The staple pusher in our tying tool needs a rod to guide its spring and follower. Measure forward from the rear face of the pusher's end plate, which is 0.8 mm thick with a 1.6 mm hole. The rod must stay in that plate when the user pulls the pusher out to reload. A collar 3.5 mm long sits on it just in front of the plate, then a compression spring with a 2.7 mm inside diameter and up to 4 N. The follower, a 0.5 mm plate with a 1.7 mm hole, slides forward until its front face is 168 mm from the datum; the spring must never push it off.

The rod lies inside the staple strip: the crowns pass 1.4 mm below its axis, the magazine's roof is 2.25 mm above, and the legs are 5.1 mm apart. One per tool, 100,000 a year.

With only 1.4 mm between axis and crowns, the rod has to be thin. I use 1.5 mm cold-heading wire, C10C, which clears the crowns by 0.65 mm and runs freely in the 2.7 mm spring.

The wire is cut and headed, which costs less than threading or welding an end on. The head, 3 mm across and 0.8 mm high, sits behind the end plate and can't pass its 1.6 mm hole, so pulling the plate brings the rod along. The rod is nickel plated.

From the datum it reaches 171 mm. Once collar, spring and follower are on, the last 3 mm is flattened to 0.8 by 2.3 mm. That is wider than the follower's 1.7 mm hole, so the follower stops at 168 mm, and it still passes between the staple legs. A second head would have done the same job but couldn't be formed as simply with the parts already threaded on.

The part in OpenSCAD (millimetres):

```openscad
// Pusher rod. Headed wire along z; its tip is flattened to keep the follower on.

$fn = 96;

MAG_T = 0.8;
SADDLE_X = [-32, 12];
ROD_D = 1.5;
ROD_TIP = 138;
ROD_FLAT = 3;
ROD_HEAD = [3, 0.8];
PUSHER_X = SADDLE_X[0] - 0.2;

flattened = true;

length = ROD_TIP - PUSHER_X + MAG_T;
head = ROD_HEAD[0];
high = ROD_HEAD[1];
round_length = length - (flattened ? ROD_FLAT : 0);

module tip() {
    linear_extrude(ROD_FLAT)
        offset(r = 0.3)
            offset(delta = -0.3)
                square([0.8, 2.3], center = true);
}

module rod() {
    translate([0, 0, -high])
        cylinder(d = head, h = high);
    cylinder(d = ROD_D, h = round_length);
    if (flattened)
        translate([0, 0, round_length])
            tip();
}

union() {
    rod();
}
```
